- A hand hole in a turntable's cast aluminium frame leads to cable plugs. It needs a lid that keeps dust out and comes off for service.
- Datum: the hole's centre, on a flat seat sunk 4 mm below the frame's wall at the hole's centre line. The cast wall falls away by 1° on both sides of that line, so the seat is only 2.7 mm deep at the two edges farthest from it.
- Hand hole: 110 mm across. Seat: 150 mm across, with four M4 threads on a 128 mm circle, 8 mm deep.
- An inner frame spins past the wall with about 7 mm to spare, so nothing may stand out from the wall.
- The frame itself turns over at up to 300 deg/s; the lid must not work loose.
- No other load. Painted surroundings, indoors.
- 24 a year.

The spinning frame next to it makes this a flush lid. A 4 mm sheet fills the 4 mm recess at the centre line, and countersunk M4 screws leave no heads standing. The wall's draft leaves the disc 1.3 mm proud at two opposite edges. The inner frame passes 17 mm away there, but the brief lets nothing stand out, so this is a miss. The frame's seat must be milled 1.3 mm deeper, which leaves 6.7 mm of thread, and the screws must then be M4 x 10. The countersinks go 2.3 mm deep, so 1.7 mm of straight hole remains under each.

At 24 a year a laser-cut disc needs no tooling. I take 5052 aluminium, painted to match the frame.

The disc is 146 mm across. That leaves 2 mm all round in the 150 mm seat, enough for paint on both edges, and still covers 18 mm of the rim round the hand hole. There is no gasket: the flat overlap keeps out room dust.

Four screws suffice for a lid this light. They are M4 x 12, which reach through the frame's 8 mm of thread, and are put in with thread lock.

CAD program (OpenSCAD, mm):

```openscad
// Hatch.

$fn = 192;

HATCH_D = 146;
HATCH_T = 4;
HATCH_SCREWS = [4, 128, 4]; // thread, circle, count
CLEARANCE = 4.5; // hole for an M4 screw
COUNTERSINK = 2.24; // ISO 10642: head diameter over thread
over = 1; // cutters run past the faces they open

// Places on a circle, half a step off the x axis.
module circle_of(diameter, count, z = 0) {
    for (k = [0 : count - 1])
        rotate([0, 0, (180 + 360 * k) / count])
            translate([diameter / 2, 0, z])
                children();
}

// One countersunk through hole, with its mouth at z = 0.
module screw_hole(thread, clearance, depth) {
    full = clearance / 2;
    sink = COUNTERSINK * thread / 2 + 0.1;
    rotate_extrude()
        polygon([
            [0, over],
            [sink, over],
            [sink, 0],
            [full, full - sink],
            [full, -depth - over],
            [0, -depth - over]
        ]);
}

difference() {
    cylinder(d = HATCH_D, h = HATCH_T);
    circle_of(HATCH_SCREWS[1], HATCH_SCREWS[2], HATCH_T)
        screw_hole(HATCH_SCREWS[0], CLEARANCE, HATCH_T);
}
```
